A toy gearbox needs a compound gear that gives the last 5.3:1 of its reduction. It turns freely on a fixed 2 mm steel pin at about 340 rpm. Heights are taken along the pin from the case seam. The driver, a PA6 pinion with 18 teeth of module 0.5 (20°, shift −0.1), reaches from 1.0 to 5.15 mm. The driven acetal wheel has 34 teeth (shift +0.2) from 5.3 to 7.55 mm. Both turn on one axis, 11.25 mm from the pin. Another gear on the same pin ends at 3.2 mm with a pinion of 3.43 mm radius, and the case wall is at 8.0 mm. Stalled, the output takes 0.078 N m. A year's need is 50,000.

Both meshes share one centre distance, so tooth counts and profile shifts have to agree. Twenty-eight teeth on the driver's 18 and 10 teeth against the 34 give 28/18 × 34/10 = 5.29. The wheel's shift of −0.35 and the pinion's +0.3 bring both meshes to 11.25 mm, and the pinion's shift also reduces undercut.

At stall the pinion passes 0.078 N m / 8.5 mm = 9.2 N. On a 2.25 mm face with a form factor near 0.25, that is about 33 MPa. Moulded acetal stands this and slides well on steel. Its mesh with the output wheel is acetal on acetal, which I accept at this low speed.

The gear fills 3.3 to 7.9 mm, with 0.1 mm free at each end. The 2.1 mm bore leaves 0.9 mm of plastic under the pinion's teeth. The gate sits in a well 0.4 mm deep, 4.7 mm from the axis, so its pip can't touch the neighbouring pinion.

CAD program (CadQuery, mm):

```python
"""Third gear."""

import math
import cadquery as cq

PIN_D = 2
FINE_LEAD_IN = 0.15
FIT = 0.1
MODULE, PRESSURE_ANGLE, DEDENDUM, THINNING = 0.5, 20, 1.4, 0.04
PIN_PLAY = 0.1
THIRD_WHEEL = (28, -0.35, 0.9)
THIRD_PINION = (10, 0.3, 1)
CROWN_END = 3.2
THIRD_BACK, THIRD_STEP, THIRD_END = CROWN_END + FIT, 4.85, 7.9
THIRD_GATE_AT = 4.7
GATE_WELL_D, GATE_WELL_DEEP = 2, 0.4  # a well in the wheel's web keeps the gate's pip off the running faces


def cos(degrees):
    return math.cos(math.radians(degrees))


def tan(degrees):
    return math.tan(math.radians(degrees))


def gear_outline(gear, z, turn=0):
    """Involute teeth at height z; the first one is turned from the x axis by so many pitches."""
    teeth, shift, addendum = gear
    pitch_r = MODULE * teeth / 2
    base_r = pitch_r * cos(PRESSURE_ANGLE)
    tip_r, root_r = pitch_r + MODULE * (addendum + shift), pitch_r - MODULE * (DEDENDUM - shift)
    thick = MODULE * (math.pi / 2 + 2 * shift * tan(PRESSURE_ANGLE)) - THINNING

    def involute(r):
        angle = math.acos(min(base_r / r, 1))
        return math.tan(angle) - angle

    def point(r, tooth, side):
        angle = 2 * math.pi * (tooth + turn) / teeth + side * (thick / (2 * pitch_r) + involute(pitch_r) - involute(r))
        return r * math.cos(angle), r * math.sin(angle)

    start_r = max(base_r, root_r)
    middle_r = (start_r + tip_r) / 2
    outline = cq.Workplane("XY", origin=(0, 0, z)).moveTo(*point(root_r, 0, -1))
    for k in range(teeth):
        if start_r > root_r:
            outline = outline.lineTo(*point(start_r, k, -1))
        outline = (
            outline.threePointArc(point(middle_r, k, -1), point(tip_r, k, -1))
            .lineTo(*point(tip_r, k, 1))
            .threePointArc(point(middle_r, k, 1), point(start_r, k, 1))
        )
        if start_r > root_r:
            outline = outline.lineTo(*point(root_r, k, 1))
        outline = outline.lineTo(*point(root_r, k + 1, -1))
    return outline.close()


wheel = gear_outline(THIRD_WHEEL, THIRD_BACK, turn=0.5).extrude(THIRD_STEP - THIRD_BACK)
pinion = gear_outline(THIRD_PINION, THIRD_STEP).extrude(THIRD_END - THIRD_STEP)
gate_well = (
    cq.Workplane("XY", origin=(THIRD_GATE_AT, 0, THIRD_BACK))
    .circle(GATE_WELL_D / 2)
    .extrude(GATE_WELL_DEEP, taper=15)
)

bore_d = PIN_D + PIN_PLAY
result = (
    wheel.union(pinion)
    .faces(">Z")
    .workplane(origin=(0, 0, THIRD_END))
    .cskHole(bore_d, bore_d + 2 * FINE_LEAD_IN, 90)
    .cut(gate_well)
)
```
